We need the rails that run across the front and back of a benchtop machine's frame. Each one fits between two 30 × 30 mm corner posts whose facing sides are 410 mm apart, and must lie flush with them.

At each end a bracket holds it with one M6 × 12 screw, 18 mm from the post, on the middle line of the face toward the frame's opening. The bracket is 4 mm thick. Its nut sits inside the rail: body 10.6 wide and 5 deep, neck 5.9 wide. Snap-in plastic strips with legs 6.2 wide, barbed to catch 3 mm below the surface, go into that face and the outer one.

An upper rail may carry 200 N, spread along it. The place is a dry laboratory with occasional electrolyte splashes. 480 a year.

Nuts and strips both want a slot with lips, on at least two faces. Extruded slotted profile has that slot on all four, so a rail is one saw cut from bought 6063 bar. There is nothing to drill, and it can't be fitted the wrong way round.

The section is 30 × 30 to match the posts, and the length is 410, cut square so that the ends butt on them. The mouth is 6.2 wide and the lips 3 thick, as the strips require. Behind them the slot widens to 16.3 and is 9.75 deep. The screw reaches 8 mm below the face, so it clears the floor by 1.75.

Under 200 N the bending moment is 200 × 410 / 8 = 10,250 N mm. The lips alone give a section modulus of about 1,700 mm³, hence 6 MPa.

The part in CadQuery (millimetres):

```python
"""Cross rail."""

import cadquery as cq

FRAME_W = 470
PROFILE, PROFILE_R = 30, 2
SLOT_MOUTH, SLOT_LIP, SLOT_WIDE, SLOT_SIDE, SLOT_FLOOR, PROFILE_CORE = 6.2, 3, 16.3, 4.8, 9.75, 5  # slot I6
OPEN_W = FRAME_W - 2 * PROFILE

top = PROFILE / 2
half = [(SLOT_MOUTH / 2, top), (SLOT_MOUTH / 2, top - SLOT_LIP), (SLOT_WIDE / 2, top - SLOT_LIP), (SLOT_WIDE / 2, top - SLOT_SIDE),
        (SLOT_WIDE / 2 - SLOT_FLOOR + SLOT_SIDE, top - SLOT_FLOOR)]

slot = (
    cq.Workplane("XY")
    .polyline(half[::-1] + [(-u, v) for u, v in half])
    .close()
    .extrude(OPEN_W / 2, both=True)
)

rail = (
    cq.Workplane("XY")
    .box(PROFILE, PROFILE, OPEN_W)
    .edges("|Z")
    .fillet(PROFILE_R)
    .faces(">Z")
    .workplane(origin=(0, 0, 0))
    .hole(PROFILE_CORE)
)
for angle in (0, 90, 180, 270):
    rail = rail.cut(slot.rotate((0, 0, 0), (0, 0, 1), angle))

result = rail
```
